- Suction cup for carton tops that are uneven by 10 mm; it must seal, fold up by that much and spring back.
- It hangs on a metal stem. From the underside of the stem's hexagon (datum), a 12.5 mm shank runs down 6 mm, then a barb of 15 mm tapers to 12 mm at 10 mm down.
- Neighbouring cups sit at 43 mm centres in both directions and mustn't touch.
- At most 47 mm from the datum to the lip.
- It holds a stiff filter disc, 26 mm in diameter and 1.2 thick, near the lip. The stem mustn't come down on the disc at full stroke.
- Pull 32 N at -72 kPa; 5 to 45 °C; paper dust.
- Changed by hand, without tools.
- 9,000 a year.

Two and a half folds give an expected stroke of 14 mm, to be tested. The folds are 38 mm across, 5 mm clear of the next cup, with waists of 28.6 mm (lower) and 28.9 mm (upper) and a 37 mm lip. The whole stands 42 mm high.

Silicone is supple enough to fold and to strip off a bellows-shaped core, which this inside needs. Compression moulding between two jaws suits 9,000 a year with a modest tool.

The neck is 20 mm outside. Its 12 mm bore grips the shank, and a step to 15 mm hangs on the barb, yet stretches over it by hand.

Between neck and upper fold the shoulder is solid, with its underside 24 mm above the lip and reaching in to 21 mm. The folds stack against it, so the neck isn't pushed down onto the filter. The disc snaps into a 25.6 mm groove in the lowest waist, which is stretched round it.

CAD program (FreeCAD, mm):

```python
"""Cup, with its lip at z = 0 and its neck up; the brief's datum, the underside of the stem's hexagon, is at z = 42."""

import math

import FreeCAD as App
import Part
from FreeCAD import Vector

LIP_D, FOLD_D, FOLD_RIM, FOLDS = 37, 38, 2.2, (11, 22)
LIP_T, CUP_R, WAISTS = 0.6, 0.8, (5.5, 16.5)
WAIST_D, CUP_WALL, NECK_D, NECK_FROM, CUP_H, CUP_BORE = 27, 1.5, 20, 31, 42, 12
SHOULDER_D, SHOULDER_AT = 21, 24  # underside of the solid shoulder, on which the folds stack at the end of the stroke
FILTER_D = 26
FILTER_T = 1.2
FILTER_GROOVE_D = FILTER_D - 0.4  # the waist is stretched round the disc
SHANK_L = 6
BARB_D = 15


def rounded(points):
    """A face in the XZ plane through corners (x, z) or (x, z, radius)."""
    corners = [Vector(p[0], 0, p[1]) for p in points]
    edges = []
    start = last = None
    for i, p in enumerate(points):
        corner = corners[i]
        arrive = leave = corner
        arc = None
        if len(p) == 3:
            r = p[2]
            back = (corners[i - 1] - corner).normalize()
            ahead = (corners[(i + 1) % len(corners)] - corner).normalize()
            half = back.getAngle(ahead) / 2
            arrive = corner + back * (r / math.tan(half))
            leave = corner + ahead * (r / math.tan(half))
            middle = corner + (back + ahead).normalize() * (r / math.sin(half) - r)
            arc = Part.Arc(arrive, middle, leave).toShape()
        if last is None:
            start = arrive
        else:
            edges.append(Part.LineSegment(last, arrive).toShape())
        if arc:
            edges.append(arc)
        last = leave
    edges.append(Part.LineSegment(last, start).toShape())
    return Part.Face(Part.Wire(edges))


def turned(points):
    """The half section of a round piece, from corners (diameter, z) or (diameter, z, radius)."""
    return rounded([(p[0] / 2, *p[1:]) for p in points])


def cup_outside():
    """Corners of the cup's outside, from the lip to the top of the neck."""
    corners = [(LIP_D, 0), (LIP_D, LIP_T)]
    for waist, fold in zip(WAISTS, FOLDS):
        corners += [(WAIST_D, waist, 2 * CUP_R), (FOLD_D, fold - FOLD_RIM / 2, CUP_R), (FOLD_D, fold + FOLD_RIM / 2, CUP_R)]
    return corners + [(NECK_D, NECK_FROM, 2 * CUP_R), (NECK_D, CUP_H)]


def cup_inside():
    """Corners of the cup's inside, from the lip to the top of the neck, whose step hangs on the stem's barb."""
    waist, low, high = WAIST_D - 2 * CUP_WALL, WAISTS[0] - FILTER_T / 2, WAISTS[0] + FILTER_T / 2
    groove = [(waist, low - LIP_T), (waist, low), (FILTER_GROOVE_D, low), (FILTER_GROOVE_D, high), (waist, high), (waist, high + LIP_T)]
    folds = [(FOLD_D - CUP_WALL, FOLDS[0], CUP_R), (waist, WAISTS[1], 2 * CUP_R), (FOLD_D - CUP_WALL, FOLDS[1], CUP_R)]
    shoulder = [(SHOULDER_D, SHOULDER_AT, 2 * CUP_R), (BARB_D, NECK_FROM, 2 * CUP_R)]
    return [(LIP_D - CUP_WALL, 0), *groove, *folds, *shoulder, (BARB_D, CUP_H - SHANK_L), (CUP_BORE, CUP_H - SHANK_L), (CUP_BORE, CUP_H - 1), (CUP_BORE + 2, CUP_H)]


cup = turned(cup_outside() + cup_inside()[::-1]).revolve(Vector(0, 0, 0), Vector(0, 0, 1), 360)

result = cup
Part.show(result)
```
